- One sheet of the stator core of a 1.8 kW servo motor with twelve teeth and ten poles. The stack is 80 mm long.
- Outside: 122 mm, gripped all round by a shrunk-on aluminium housing.
- Inside: a rotor 80 mm across, turning at up to 4,500 rpm. It needs 0.8 mm of air all round.
- Flux: 1.22 mWb at most through each tooth, half of that through the ring behind each slot; 125 Hz at rated speed, 375 Hz at top speed. Keep both under 1.7 T.
- Winding: each slot holds one side of two coils, each of 22 turns of 1.57 mm wire, with film round them. The wire is laid by a needle 3 mm across that enters from the bore.
- The winder and the shrinking fixture must find the stack's angle.
- The sheets must hold together as a stack before winding.
- 1,920,000 a year.

Flux sets the widths. A 9.6 mm tooth over 80 mm of stack carries 1.59 T, and a 5.3 mm yoke carries 1.44 T. What is left between them is slot, 13.2 mm deep and about 20 mm wide at the back.

But the slot's back is flat, so the yoke is 5.3 mm only at the middle of a slot. At the slot's corners it is 4.54 mm and carries 1.68 T, just under the 1.7 T limit. With 5 mm at the middle, the corners would have 4.2 mm and carry 1.8 T.

This makes the slot a close fit for the winding. The longest row of wire takes 12.39 mm of the slot's depth, and the films leave 12.45 mm. The winding's designer is asked to lay the coils 0.3 mm nearer the bore than a 13.5 mm slot would have them, and to cut the films for 13.2 mm.

The bore is 81.6 mm, for the 0.8 mm gap. The slot mouth is 3.8 mm, which passes the needle with 0.4 mm on each side.

At nearly two million a year, a progressive die is the only sensible way. The sheet is M400-50A, 0.5 mm thick and insulated on both faces, which keeps eddy currents within each sheet.

Six half-sheared pegs, 2 mm across and 0.3 mm high, lock each sheet into the next inside the die. They sit at the roots of every other tooth. If every sheet had them, one stack would lock to the next. So the die punches six 2 mm holes right through every 160th sheet instead. That is the last sheet of a stack: it takes the pegs of the sheet before it, and has none of its own. The program draws it when END_SHEET is True. Six notches, 4 mm wide and 1.2 deep, give the angle. They lie behind the remaining teeth, so they don't narrow the yoke behind a slot.

CAD program (CadQuery, mm):

```python
"""Stator lamination."""

import math
import cadquery as cq

LAM_T, STATOR_D, STATOR_BORE = 0.5, 122, 81.6
SLOTS, TOOTH_W, WEDGE_SEAT, SLOT_BACK, SLOT_CORNER, NECK_CORNER = 12, 9.6, 42.5, 55.7, 0.6, 0.25  # leaves a yoke of 4.54 at the slot's corners
SLOT_MOUTH = 3.8  # passes the winder's needle, 3 across
NOTCHES, NOTCH_W, NOTCH_DEPTH = 6, 4, 1.2
STATOR_INTERLOCKS, STATOR_INTERLOCK_D, STATOR_INTERLOCK_PCD, INTERLOCK_H = 6, 2, 110, 0.3  # at the root of every other tooth
END_SHEET = False  # True draws the last sheet of a stack, one in 160


def polar(radius, angle):
    return radius * math.cos(math.radians(angle)), radius * math.sin(math.radians(angle))


def circle_of(pcd, count, start=0):
    return [polar(pcd / 2, start + 360 * k / count) for k in range(count)]


STATOR_PEGS = circle_of(STATOR_INTERLOCK_PCD, STATOR_INTERLOCKS)


def slot_side(along):
    """Half the width of a slot, so far out along its centre line."""
    half = math.pi / SLOTS
    return along * math.tan(half) - TOOTH_W / 2 / math.cos(half)


def slot_corners():
    """One side of a slot whose centre line is x: the lip of the tooth tip, the corner behind it, the corner at the yoke."""
    return [(WEDGE_SEAT, SLOT_MOUTH / 2), (WEDGE_SEAT, slot_side(WEDGE_SEAT)), (SLOT_BACK, slot_side(SLOT_BACK))]


def slot_cutter():
    side = [(STATOR_BORE / 2 - 1, SLOT_MOUTH / 2), *slot_corners()]
    return (
        cq.Workplane("XY")
        .polyline([(x, -y) for x, y in side] + side[::-1])
        .close()
        .extrude(LAM_T)
        .edges("|Z")
        .filter(lambda e: abs(e.Center().y) > SLOT_MOUTH and e.Center().x < WEDGE_SEAT + 1)
        .fillet(NECK_CORNER)
        .edges("|Z and >X")
        .fillet(SLOT_CORNER)
    )


def interlocks(places, d, z):
    """Half-sheared pegs, which lock each sheet into the pits of the next."""
    return cq.Workplane("XY", origin=(0, 0, z)).pushPoints(places).circle(d / 2).extrude(INTERLOCK_H)


slot = slot_cutter().val()
slots = (
    cq.Workplane("XY")
    .polarArray(0, 180 / SLOTS, 360, SLOTS)
    .eachpoint(lambda loc: slot.moved(loc))
)

# Notches clock the stack on the winder and on the shrinking fixture
notches = (
    cq.Workplane("XY")
    .polarArray(STATOR_D / 2, 90, 360, NOTCHES)
    .rect(2 * NOTCH_DEPTH, NOTCH_W)
    .extrude(LAM_T)
    .edges("|Z")
    .fillet(0.5)
)

lamination = (
    cq.Workplane("XY")
    .circle(STATOR_D / 2)
    .circle(STATOR_BORE / 2)
    .extrude(LAM_T)
    .cut(slots)
    .cut(notches)
)

if END_SHEET:
    # Holes right through take the pegs of the sheet before, and nothing locks to the next stack
    lamination = lamination.cut(
        cq.Workplane("XY").pushPoints(STATOR_PEGS).circle(STATOR_INTERLOCK_D / 2).extrude(LAM_T)
    )
else:
    # Pegs on the upper face, and a pit under each in the lower face
    lamination = lamination.union(interlocks(STATOR_PEGS, STATOR_INTERLOCK_D, LAM_T))
    lamination = lamination.cut(interlocks(STATOR_PEGS, STATOR_INTERLOCK_D, 0))

result = lamination
```
